Above a tilting camera in an aircraft's nose, this piece closes an opening of about 15 x 14 mm in the floor, keeps the camera in its bearings, ends its tilt and carries a headlamp. From the camera's tilt axis and the middle plane, the floor's top is 12.2 mm up; O-rings of 1.5 mm cord on 3 mm trunnions lie in open-topped seats 5.4 mm wide, from 6.9 to 8.3 mm out on each side; a horn 3.4 mm thick reaches 6.7 mm from the axis, must stop 35° before and behind upright, and lets out a 3.4 mm flat cable. Screws of 1.2 mm pass up at 13.2 mm each side into the upper shell's bosses, and the 3 mm lamp lies level, 15.1 mm up, with its 3.8 mm flange 3.8 mm ahead and a flat on that flange to keep it from turning. Yearly need: 100,000.

All four jobs start from the floor's opening, so the piece is a plate 1.1 mm thick that covers it, with ears out to the two screws. The body's own screws then hold it, and no others are needed.

Two fingers, 3 mm wide, reach down into the open seats. Their ends are hollowed to the seats' 5.4 mm circle, so each O-ring is squeezed from 1.5 to 1.2 mm above and below and gives the friction that holds the camera.

Two ribs, 10 mm wide and 1.4 mm thick, hang 5.2 mm before and behind the axis, where the horn's corner arrives at 35°. Between them a 5 x 5 mm slot passes the cable with room to move.

On top a cradle takes the lower half of the lamp, with a groove for its flange and flat. Everything points straight up or down, so ABS moulds it without a slide.

CAD program (FreeCAD, mm):

```python
"""Camera clamp. Closes the nose's floor: its fingers press the O-rings into their seats, and its ribs end the tilt. The lamp lies in its cradle.
The camera's tilt axis runs along x through CAMERA_AT, not through the origin; y points forward and z up."""

import FreeCAD as App
import Part
from FreeCAD import Vector
from math import cos, radians, sin, tan

WALL = 1.0
DRAFT = 0.6
LEAN = tan(radians(DRAFT))
PLAY = 0.2
GAP = 0.1
END_PLAY = 0.05
FAR = 80  # past the end of any piece
CLEAR_D = 1.4
FRONT_PIVOT = (16, 22.2, 22)
NECK_Z0 = 1.7
NOSE_SEAM_Z = 26.4
NOSE_FLOOR_Z = FRONT_PIVOT[2] + NECK_Z0 - PLAY
LAMP_AT = (0, 42.3, NOSE_SEAM_Z)
LAMP_D = 3
LAMP_FLANGE = (3.8, 1)
LAMP_FLAT = 1.55
CRADLE = (5.8, 4.2)
NOSE_SCREW = (13.2, 38.5)
CAMERA_AT = (0, 38.5, 11.3)
CAMERA_HALF = 6.5
CAMERA_TILT = 70
HORN_W = 3.4
HORN_R = 6.7
HORN_REACH = HORN_R * sin(radians(CAMERA_TILT / 2)) + HORN_W / 2 * cos(radians(CAMERA_TILT / 2))
CHEEK_IN = CAMERA_HALF + PLAY
RING_SEAT_X = 8.3
RING_SEAT_D = 5.4
CLAMP_HALF, CLAMP_BACK, CLAMP_FRONT, CLAMP_EAR_D, CLAMP_T = 9.4, 7.8, 7.0, 4.2, 1.1
STOP_RIB_W, STOP_RIB_T, STOP_RIB_Z, FINGER_W, FINGER_Z, CLAMP_SLOT = 10, 1.4, 15.4, 3.0, 12.5, (5, 5)
X_AXIS, Y_AXIS, Z_AXIS = Vector(1, 0, 0), Vector(0, 1, 0), Vector(0, 0, 1)


def drafted(x0, y0, x1, y1, start, end, way=1):
    """The rectangle extruded along z from start to end, growing narrower (way 1) or wider (way -1) by the draft."""
    x0, x1 = sorted((x0, x1))
    y0, y1 = sorted((y0, y1))
    (z0, a), (z1, b) = sorted([(start, 0), (end, way * LEAN * abs(end - start))])
    # a wedge tapers along y, so it is made lying down and then turned up
    prism = Part.makeWedge(x0 + a, z0, -y1 + a, -y1 + b, x0 + b,
                           x1 - a, z1, -y0 - a, -y0 - b, x1 - b)
    return prism.rotated(Vector(0, 0, 0), X_AXIS, 90)


def rounded_plate(x0, y0, x1, y1, radius):
    """A plate of the clamp's thickness on the nose's floor, with round corners."""
    plate = Part.makeBox(x1 - x0, y1 - y0, CLAMP_T, Vector(x0, y0, NOSE_FLOOR_Z))
    return plate.makeFillet(radius, [e for e in plate.Edges if e.BoundBox.ZLength > CLAMP_T / 2])


def ears():
    """The slot-shaped plate that reaches out to both screws."""
    x, y = NOSE_SCREW
    r, z = CLAMP_EAR_D / 2, NOSE_FLOOR_Z
    a, b = Vector(-x, y - r, z), Vector(x, y - r, z)
    c, d = Vector(x, y + r, z), Vector(-x, y + r, z)
    wire = Part.Wire([
        Part.LineSegment(a, b).toShape(),
        Part.Arc(b, Vector(x + r, y, z), c).toShape(),
        Part.LineSegment(c, d).toShape(),
        Part.Arc(d, Vector(-x - r, y, z), a).toShape(),
    ])
    return Part.Face(wire).extrude(Vector(0, 0, CLAMP_T))


def lamp_flange(grow=0):
    """Its flat marks the cathode, and keys it in the cradle."""
    x, y, z = LAMP_AT
    r, length = LAMP_FLANGE[0] / 2 + grow, LAMP_FLANGE[1] + 2 * grow
    flange = Part.makeCylinder(r, length, Vector(x, y - grow, z), Y_AXIS)
    keep = Part.makeBox(2 * r + 2, length + 2, 2 * r + 2, Vector(x - LAMP_FLAT - grow, y - grow - 1, z - r - 1))
    return flange.common(keep)


_, y, z = CAMERA_AT

fingers = [
    drafted(s * (CHEEK_IN + PLAY), y - FINGER_W / 2, s * RING_SEAT_X, y + FINGER_W / 2, NOSE_FLOOR_Z, FINGER_Z)
    for s in (1, -1)
]
rings = Part.makeCylinder(RING_SEAT_D / 2, FAR, Vector(-FAR / 2, y, z), X_AXIS)
fingers = [finger.cut(rings) for finger in fingers]

ribs = [
    drafted(-STOP_RIB_W / 2, y + s * HORN_REACH, STOP_RIB_W / 2, y + s * (HORN_REACH + STOP_RIB_T),
            STOP_RIB_Z, NOSE_FLOOR_Z, -1)
    for s in (1, -1)
]

plate = rounded_plate(-CLAMP_HALF, y - CLAMP_BACK, CLAMP_HALF, y + CLAMP_FRONT, 2 * WALL)
plate = plate.fuse(ears()).removeSplitter()
slot_x, slot_y = CLAMP_SLOT
plate = plate.cut(rounded_plate(-slot_x / 2, NOSE_SCREW[1] - slot_y / 2, slot_x / 2, NOSE_SCREW[1] + slot_y / 2, WALL))
for s in (1, -1):
    plate = plate.cut(Part.makeCylinder(CLEAR_D / 2, CLAMP_T + 2, Vector(s * NOSE_SCREW[0], NOSE_SCREW[1], NOSE_FLOOR_Z - 1), Z_AXIS))

cradle = Part.makeBox(CRADLE[0], CRADLE[1], LAMP_AT[2] - NOSE_FLOOR_Z - CLAMP_T,
                      Vector(-CRADLE[0] / 2, LAMP_AT[1] - WALL - GAP, NOSE_FLOOR_Z + CLAMP_T))

part = plate.multiFuse([*fingers, *ribs, cradle]).removeSplitter()
part = part.cut(Part.makeCylinder((LAMP_D + GAP) / 2, 2 * CRADLE[1], Vector(LAMP_AT[0], LAMP_AT[1] - CRADLE[1], LAMP_AT[2]), Y_AXIS))
part = part.cut(lamp_flange(END_PLAY))

result = part.removeSplitter()
Part.show(result)
```
